The water tank of a mopping robot is filled at the tap through a hole in its roof. This part closes the hole. Datum: the hole's centre, on the seat's upper face.

- Hole: 16 in diameter, through a seat 2.0 thick.
- The seat lies 2.0 below the tank's roof, and the roof slides under the robot's deck with 0.5 to spare. Nothing may stand above the roof.
- A finger well, 6.2 deep, begins 13.6 to one side.
- Square to that, a quarter turn clockwise from the well as seen from above, 28 away, is a blind hole of 4.0, 4.4 deep, for whatever keeps the part from getting lost.
- The sunk seat is 22.0 across round the hole. An arm of it 12.8 wide runs to the well, and one 4.8 wide to the blind hole, where it ends in a round of 8.4.
- A pump draws the tank empty, so air must get in while the hole is shut.
- Wet hands open it daily for years; tap water and mild cleaner touch it.

Volume: 50,000 a year.

Daily opening with wet hands, and a seal without a thread, call for a soft plug. Silicone keeps its spring in water for years, and one pressed and cured moulding can hold plug, tab and tether.

The plug's skirt is 16.4 in diameter, squeezed by 0.4 in the hole. Below the seat a bead of 17 snaps out and holds it down; a taper to 15.2 leads it in. The skirt is hollow, with a wall of about 1.8, so that the bead can fold inward.

The flange is 1.8 thick and lies 0.2 below the roof, clear of the deck. From it a tab 12 wide reaches 12 mm out over the finger well, where a fingertip gets under it. On the other arm a tether 4 wide ends in a stud of 3.8, glued into the blind hole.

A stud of 4.4, pressed in, would not go home. Silicone changes its shape but not its volume: such a stud, 4 long, has 61 mm³ and the hole holds 55. The tether's end would stay 0.4 up and stand 0.2 above the roof, even before the air shut in below pushes back. Friction alone would hold the stud, and a tug thins it and loosens its grip. At 3.8 it has 45 mm³, goes in freely and lets the air out through the 0.1 all round it. It is glued in with a neutral-cure silicone adhesive that suits the tank's polycarbonate. The hole has 10 mm³ left for that, so a metered drop of 8 mm³ on its bottom doesn't well up under the tether.

A pinhole of 0.8 in the middle lets in air as the pump draws. The price is that a full tank held upside down will weep.

The model, in build123d:

```python
"""Fill plug. Its bead catches under the seat, and its pinhole lets air in as the pump draws. A stud, glued into its hole, ties it to the tank. The hole's centre lies at x = FILL_X, y = FILL_Y, and the seat's upper face at z = 0"""

from build123d import *

FILL_X = 122
FILL_Y = 76
FILL_D = 16
TETHER_L = 28
TAB_W = 12
TAB_L = 12


def outline(points, r=0):
    """A polygon. A third number in a point, or r, rounds that corner."""
    face = Face(Wire.make_polygon([p[:2] for p in points]))
    for p in points:
        if radius := p[2] if len(p) > 2 else r:
            face = face.fillet_2d(radius, [face.vertices().sort_by_distance((*p[:2], 0))[0]])
    return face


def rect(x0, x1, y0, y1, r=0):
    (x0, x1), (y0, y1) = sorted((x0, x1)), sorted((y0, y1))
    return outline([(x0, y0), (x1, y0), (x1, y1), (x0, y1)], r)


def centred(length, width, at=(0, 0), r=0):
    return rect(at[0] - length / 2, at[0] + length / 2, at[1] - width / 2, at[1] + width / 2, r)


def disc(d, at=(0, 0)):
    return Face(Wire.make_circle(d / 2, Plane((*at, 0))))


def prism(sketch, z0, z1):
    return Solid.extrude(Pos(Z=z0) * sketch, (0, 0, z1 - z0))


def pins(places, d, z0, z1):
    return [prism(disc(d, at), z0, z1) for at in places]


def turned(profile, start=0, angle=360):
    """Revolves a profile in (r, z) about z."""
    return Rot(Z=start) * Solid.revolve(Plane.XZ * outline(profile), angle, Axis.Z)


def cut(solids):
    add(solids, mode=Mode.SUBTRACT)


FILL_TAB = FILL_X - FILL_D / 2 - 2.6 - TAB_L
TETHER = (FILL_X, FILL_Y + TETHER_L)


def plug_plan(by=0):
    """The plug's flange, with its pull tab and its tether."""
    return (disc(FILL_D + 5.2 + 2 * by, (FILL_X, FILL_Y)) + rect(FILL_TAB - by, FILL_X, FILL_Y - TAB_W / 2 - by, FILL_Y + TAB_W / 2 + by, 3)
            + centred(4 + 2 * by, TETHER_L, (FILL_X, FILL_Y + TETHER_L / 2)) + disc(7.6 + 2 * by, TETHER)).face()


r = FILL_D / 2
with BuildPart() as plug:
    add([prism(plug_plan(), 0, 1.8), *pins([TETHER], 3.8, -4, 0), Pos(FILL_X, FILL_Y) * turned([(r - 1.6, 0), (r - 1.5, -4), (r - 0.4, -4), (r + 0.5, -2.6), (r + 0.2, -2.05), (r + 0.2, 0)])])
    cut(pins([(FILL_X, FILL_Y)], 0.8, 0, 1.8))

result = plug.part
```
